A robot's main circuit board must stand insulated on its metal deck. In deck coordinates, the board covers x -33.5 to 17.5 and y -61 to 44.5, is 1.6 mm thick, and has 2.7 mm holes at x -30 and 14, y -57.5 and 41, for M2.5 x 8 screws. Solder tails stick out 1.4 mm below it. M3 screws come up through the deck at (-35, -65), (14, -65) and (-38, 32), and end 6 mm above it. The deck has clearance holes under the board's screws. Cable guards limit the tray to x -39.5 to 20.5 for y between -22 and 7, the deck's edge is at y -69, and a switch begins at y 46. The robot takes 10 g bumps. Five a year.

The tray is milled from acetal, which insulates, cuts cleanly and takes threads. Five a year do not justify a mould.

The floor is 2.5 mm thick, 57 x 113.5 mm. Four bosses, 6 mm across, lift the board to 5 mm above the deck, so the solder tails clear the floor by 1.1 mm. The M2.5 threads go right through the bosses; the screws' tips pass into the deck's clearance holes.

The M3 screws end 6 mm up, above the board's underside, so they and their nuts must stand outside its outline. At the front the tray runs past the board to y -68.5. At the left there is no such room along the whole side, so only the third screw gets an ear, 4.5 mm in radius, blended into the edge. Its nut clears the board by about 1.3 mm.

CAD program (build123d, mm):

```python
"""Board tray."""

from build123d import *

CLEAR = {2: 2.4, 2.5: 2.9, 3: 3.4}
TRAY_X, TRAY_Y = (-39, 18), (-68.5, 45)
TRAY_T, TRAY_H, TRAY_BOSS_D, TRAY_R = 2.5, 5, 6, 1
TRAY_EAR, TRAY_EAR_R = (-38, 32), 4.5  # keeps the rear screw and its nut clear of the board
TRAY_SCREWS = ((-35, -65), (14, -65), TRAY_EAR)
BOARD_SCREWS = [(x, y) for x in (-30, 14) for y in (-57.5, 41)]
UP = (Align.CENTER, Align.CENTER, Align.MIN)

with BuildPart() as tray:
    with BuildSketch() as outline:
        with Locations((TRAY_X[0], TRAY_Y[0])):
            RectangleRounded(TRAY_X[1] - TRAY_X[0], TRAY_Y[1] - TRAY_Y[0], TRAY_R, align=Align.MIN)
        with Locations(TRAY_EAR):
            Circle(TRAY_EAR_R)
        fillet(outline.vertices().sort_by_distance((*TRAY_EAR, 0))[:2], TRAY_EAR_R)
    extrude(amount=TRAY_T)
    with Locations(*BOARD_SCREWS):
        Cylinder(TRAY_BOSS_D / 2, TRAY_H, align=UP)
        Hole(2.5 / 2)
    with Locations(*TRAY_SCREWS):
        Hole(CLEAR[3] / 2)

result = tray.part
```
